- Holds the front bearings of a router spindle on the motor housing. Positions are in mm behind the housing's front face; minus is toward the cutter.
- Housing: flat face at 0, 72 mm bore, four M4 threads on an 80 mm circle for screws with 7 mm heads. Cooling air leaves outside an 88 mm circle and must not be blocked.
- Bearings: two, 47 mm outside, with a spacer between, −27 to 3. Only their outer rings may be touched, outside 41 mm diameter.
- Shaft collar: 30 mm, turning at 18,000 rpm, 3 to 10.
- Bearing cap: 72 mm across, its flange ending at −29.8. Its 46.9 mm spigot presses on the outer rings; it has four M4 screws on a 60 mm circle.
- Load on the bearings: 745 N across, 300 N along, either way.
- Run-out at the collet: 0.01 mm at most. Parts may warm by 60 K.
- 3,000 a year.

This part sets where the shaft runs, so its fits decide most. I turn it from C45 steel. An aluminium seat would open by 47 × 11×10⁻⁶ × 60 = 0.03 mm more than the bearings when warm, and they would come loose.

The spigot and the flange face are ground first. The piece is then held on them while the 47 mm seat and its shoulder are ground, so the bearings stand true to the housing. Undercuts at both shoulders let the wheel run out. The spigot is 6 mm long with 0.02 mm play.

The shoulder touches the outer ring only, down to 41 mm. Set back 1 mm behind it, a thin wall closes in to 31 mm, which leaves 0.5 mm round the turning collar.

The flange is 88 mm across, up to the edge of the air outlets, and has two flats 78 mm apart. The body ahead of it is 72 mm, which leaves 0.5 mm beside the screw heads. It ends at −29.5, 0.3 mm short of the cap's flange, so the cap's screws clamp the bearings.

The model, in build123d:

```python
"""Nose. The front bearing housing, with an H6 seat for two 7005C."""

from math import cos, radians, sin
from build123d import *

EDGE = 0.5  # chamfer on turned edges
SLIP = 0.02  # play of spigots
GAP = 0.5  # labyrinth gap
UNDERCUT, UNDERCUT_W = 0.3, 2  # run-out for the wheel at a ground shoulder
BODY_W = 98
FRONT_BORE = 72
TAPS = {3: (0.5, 2.5, 7, 9), 4: (0.7, 3.3, 11.5, 14), 5: (0.8, 4.2, 11, 14), 6: (1, 5, 10, 12)}  # pitch, drill, thread depth, hole depth
M4_CLEAR = 4.5
FRONT_BEARING = (25, 6.35, 47, 12)
FRONT_JOURNAL, _, FRONT_SEAT, FRONT_W = FRONT_BEARING
SPACER_L, INNER_LAND, OUTER_LAND = 6, 30, 41  # spacers and shoulders of the front pair
FRONT_X = -27
COLLAR_X = FRONT_X + 2 * FRONT_W + SPACER_L
NOSE_X, NOSE_D, FLANGE_D, FLANGE_T, FLANGE_AF = -29.5, 72, 88, 9.5, 78
SPIGOT_L = 6
FLANGE_CIRCLE = 80
CAP_CIRCLE = 60
SPIGOT_D = FRONT_BORE - SLIP
NOSE_OUTSIDE = [
    (NOSE_D - 2 * EDGE, NOSE_X), (NOSE_D, NOSE_X + EDGE), (NOSE_D, -FLANGE_T), (FLANGE_D - 2 * EDGE, -FLANGE_T),
    (FLANGE_D, EDGE - FLANGE_T), (FLANGE_D, -EDGE), (FLANGE_D - 2 * EDGE, 0), (SPIGOT_D, 0),
    (SPIGOT_D, SPIGOT_L - EDGE), (FRONT_BORE - 2 * EDGE, SPIGOT_L)]
NOSE_INSIDE = [
    (FRONT_SEAT + 2 * EDGE, NOSE_X), (FRONT_SEAT, NOSE_X + EDGE), (FRONT_SEAT, COLLAR_X), (OUTER_LAND, COLLAR_X),
    (OUTER_LAND, COLLAR_X + 2 * GAP), (INNER_LAND + 2 * GAP, COLLAR_X + 2 * GAP), (INNER_LAND + 2 * GAP, SPIGOT_L)]


def half_section(outside, inside):
    """The face between two outlines, each from front to rear, to be revolved about z."""
    with BuildSketch(Plane.XZ) as section:
        Polygon(*[(d / 2, z) for d, z in outside + inside[::-1]], align=None)
    return section.sketch


def plain(d, start, end):
    return [(d, start), (d, end)]


def on_circle(d, count=4, start=45):
    return [(d / 2 * cos(a), d / 2 * sin(a)) for a in (radians(start + k * 360 / count) for k in range(count))]


def tapped_hole(size):
    """A blind tapped hole that runs down from z = 0."""
    _, drill, thread, depth = TAPS[size]
    with BuildPart(mode=Mode.PRIVATE) as hole:
        revolve(half_section(plain(drill, -depth, -thread) + plain(size, -thread, 0), plain(0, -depth, 0)), Axis.Z)
    return hole.part


def undercut(d, shoulder, way):
    """The groove that ends a ground seat of diameter d; the seat lies that way from its shoulder."""
    ends = sorted((shoulder, shoulder + way * UNDERCUT_W))
    return half_section(plain(d + 2 * UNDERCUT, *ends), plain(d - 2 * UNDERCUT, *ends))


with BuildPart() as nose:
    revolve(half_section(NOSE_OUTSIDE, NOSE_INSIDE), Axis.Z)
    for seat in ((FRONT_SEAT, COLLAR_X, -1), (SPIGOT_D, 0, 1)):
        revolve(undercut(*seat), Axis.Z, mode=Mode.SUBTRACT)
    Box(FLANGE_AF, BODY_W, BODY_W, mode=Mode.INTERSECT)
    with Locations(on_circle(FLANGE_CIRCLE)):
        Hole(M4_CLEAR / 2)
    with Locations(Pos(Z=NOSE_X) * Rot(X=180)), Locations(on_circle(CAP_CIRCLE)):
        add(tapped_hole(4), mode=Mode.SUBTRACT)

result = nose.part
```
